- Lid over an engine's dipstick, plugs and filters, opened daily.
- The opening is 465 mm long and 444 mm wide, with its front corners rounded to 12 mm. The hatch lies flush in it.
- Two weld-on friction hinges on the front edge, 110 mm each side of the middle. Each holds 2.5 N m, and they alone must keep the hatch open at any angle.
- Fixed stops lie under both side edges, along the rear 280 mm. A quarter-turn latch for a 22 mm hole grips one of them; its tongue reaches 32 mm from its centre.
- Rain, heat from below, engine vibration.
- 150 a year.

The hinges decide the thickness. A plain sheet of 461 by 440 by 1.2 mm weighs 1.9 kg, and held level it pulls 1.9 × 9.81 × 0.23 = 4.3 N m. With the latch that becomes about 4.6, against the hinges' 5. Sheet of 1.5 mm would need 5.7 N m and fall shut.

So the hatch is flat laser-cut DC01 without folded rims, which would add weight. It leaves 2 mm to the opening on every side, and its 10 mm corners follow the opening's.

The 22.3 mm latch hole is 30 mm from the left edge, so the 32 mm tongue reaches past the edge and under the stop. It is 60 mm from the rear edge, well within the stop's length. The price is a thin lid: it sheds most rain but is not a step.

The model, in build123d:

```python
"""Hatch. X points to its front edge and Y to the left; the origin is on the middle line, 272 mm ahead of the front edge, and z = 0 is the underside."""

import math
from build123d import *

TIN = 1.2  # body panels
HATCH_X = (-733, -272)
HATCH_Y = 220
LATCH_IN = 30
PANEL_HOLE = 22.3
Z = Vector(0, 0, 1)
CUT = Mode.SUBTRACT


def outline(*corners):
    """A face through corners (x, y), rounded corners (x, y, radius) and lobes (x, y, -radius), which are arcs about (x, y)."""
    points, radii = [Vector(*c[:2]) for c in corners], [c[2] if len(c) > 2 else 0 for c in corners]
    sides, runs, edges = [], [], []
    for p, q, r, s in zip(points, points[1:] + points[:1], radii, radii[1:] + radii[:1]):
        r, s, way = max(-r, 0), max(-s, 0), (q - p).normalized()
        lean = (r - s) / (q - p).length
        out = way * lean + way.cross(Z) * math.sqrt(1 - lean * lean)
        sides.append((p + out * r, q + out * s))
    for k, (p, r) in enumerate(zip(points, radii)):
        (before, start), (end, after) = sides[k - 1], sides[k]
        if r < 0:
            runs.append([start, p - (end - start).normalized().cross(Z) * r, end])
        elif r > 0:
            a, b = (before - p).normalized(), (after - p).normalized()
            half = math.acos(a.dot(b)) / 2
            runs.append([p + a * (r / math.tan(half)), p + (a + b).normalized() * (r / math.sin(half) - r), p + b * (r / math.tan(half))])
        else:
            runs.append([p])
    for run, following in zip(runs, runs[1:] + runs[:1]):
        if len(run) == 3:
            edges.append(Edge.make_three_point_arc(*run))
        if (run[-1] - following[0]).length > 1e-6:
            edges.append(Edge.make_line(run[-1], following[0]))
    return Face(Wire(edges))


def window(x, y, r):
    return [(x[0], y[0], r), (x[1], y[0], r), (x[1], y[1], r), (x[0], y[1], r)]


def each(place):
    return place if isinstance(place, list) else [place]


def slab(corners, t, place=Location(), mode=Mode.ADD):
    """An outline extruded by t, at one place or a list of them."""
    solid = Solid.extrude(outline(*corners), Z * t)
    add([solid.moved(p) for p in each(place)], mode=mode)


def holes(d, points, place=Location(), depth=60):
    """Through holes along the Z of place."""
    add([Solid.make_cylinder(d / 2, 2 * depth).moved(place * Pos(*p, -depth)) for p in points], mode=CUT)


HATCH_LATCH = (HATCH_X[0] + 60, HATCH_Y - LATCH_IN)
t = TIN
corners = window(HATCH_X, (-HATCH_Y, HATCH_Y), 10)
windows = ()
bores = [(PANEL_HOLE, [HATCH_LATCH])]

with BuildPart() as plate:
    slab(corners, t)
    for opening in windows:
        slab(opening, t, mode=CUT)
    for d, points in bores:
        holes(d, points)

result = plate.part
```
